Solvent and waste bottles stand beside an instrument, joined to it by tubes. This cap must screw onto a bottle while the tubed insert inside it stands still. The datum is the top face of the insert's flange.

- Bottle: neck 38-430, pitch 4.233 mm, 24 mm high. When tight, its lip lies 7.6 mm below the datum.
- Insert: flange 35 mm across and 6 mm thick, a gasket below it, and a 25 mm stem upward. It enters from the cap's mouth.
- A circlip on the stem has its lower face 5.4 mm above the datum.
- Gas pressure: up to 1.1 bar in a fault.
- Solvent vapour inside, gloved hands outside.
- 450 a year.

The cap only pulls the insert down and never touches the liquid, so polypropylene will do. An unscrewing mould wouldn't pay for 450 a year; the cap is turned from rod with its thread cut in.

The top is 5 mm thick between flange and circlip, which leaves 0.2 mm to each, and its hole is 25.5 mm for the 25 mm stem. The cap therefore turns freely round the insert. Gas pushes up with at most 0.11 × π/4 × 35² = 106 N. A hand that tightens the cap with 3 N·m squeezes the gasket with about 3000 / (0.2 × 38) = 395 N, taking the usual 0.2 for friction. Sheared round the flange's edge, the top carries at most 501 / (π × 35 × 5) = 0.9 MPa, and polypropylene bears over 10.

The thread's crests leave a 35.5 mm bore, just enough for the flange to pass. Above the thread a 38.4 mm relief lets it run out. At 36 mm overall, the mouth stops 0.6 mm short of the neck's foot, so the gasket seats first. The outside is 48 mm, leaving 5 mm of wall behind the thread. Tightening with 3 N·m takes 3000 / 24 = 125 N along the rim, and on a smooth one a wet glove slips. Twelve grooves are therefore milled along the outside with a 6 mm ball-nose cutter. At 1.2 mm deep they pass below the 1 mm chamfers and run out through both end faces; they leave at least 3.6 mm of wall, at the relief.

CAD program (CadQuery, mm):

```python
"""Outside cap, its mouth down. z = 0 is its top face; the top of the insert's flange, the brief's datum, lies at z = -5 when the cap is tight."""

import math
import cadquery as cq


def tan(angle):
    return math.tan(math.radians(angle))


OUTSIDE_NECK = 38
NECK_PITCH = 4.233
NECK_GROOVE = (1.25, 1.5)
OUTSIDE_CAP_D, OUTSIDE_CAP_H, CAP_TOP = 48, 36, 5
OUTSIDE_STEM = 25
GRIP = (12, 1.2, 6)  # grooves along the outside, for a gloved hand: number, depth and the cutter's diameter


def turned(profile):
    """The solid of a half section, given as (diameter, z) corners."""
    return (
        cq.Workplane("XZ")
        .polyline([(d / 2, z) for d, z in profile])
        .close()
        .revolve(360, (0, 0, 0), (0, 1, 0))
    )


OUTSIDE_BORE = OUTSIDE_NECK - 2 * NECK_GROOVE[0]
CAP_RELIEF = (OUTSIDE_NECK + 0.4, -CAP_TOP - 7.5)  # where the outside cap's thread runs out: diameter and level
OUTSIDE_CAP = [(OUTSIDE_STEM + 0.5, 0), (OUTSIDE_CAP_D - 2, 0), (OUTSIDE_CAP_D, -1), (OUTSIDE_CAP_D, 1 - OUTSIDE_CAP_H), (OUTSIDE_CAP_D - 2, -OUTSIDE_CAP_H),
               (OUTSIDE_BORE, -OUTSIDE_CAP_H), (OUTSIDE_BORE, CAP_RELIEF[1]), CAP_RELIEF, (CAP_RELIEF[0], -CAP_TOP), (OUTSIDE_STEM + 0.5, -CAP_TOP)]


def neck_turn(d, form):
    """One turn of a bottle thread of that major diameter, rising from z = 0; cut away as a groove, its wide side reaches 0.3 mm on into the open bore."""
    deep, narrow = form[0] + 0.3, form[1]
    wide = narrow + 2 * deep * tan(30)
    path = cq.Wire.makeHelix(NECK_PITCH, NECK_PITCH, d / 2)
    return (
        cq.Workplane("XZ")
        .polyline([(d / 2 - deep, -wide / 2), (d / 2, -narrow / 2), (d / 2, narrow / 2), (d / 2 - deep, wide / 2)])
        .close()
        .sweep(path, isFrenet=True)
    )


turn = neck_turn(OUTSIDE_NECK, NECK_GROOVE)
grip = (
    cq.Workplane("XY")
    .polarArray((OUTSIDE_CAP_D + GRIP[2]) / 2 - GRIP[1], 180 / GRIP[0], 360, GRIP[0])
    .circle(GRIP[2] / 2)
    .extrude(OUTSIDE_CAP_H + 1, both=True)
)
cap = turned(OUTSIDE_CAP).cut(grip)
for k in range(1, 8):
    cap = cap.cut(turn.translate((0, 0, -CAP_TOP - (k + 1) * NECK_PITCH)))

result = cap
```
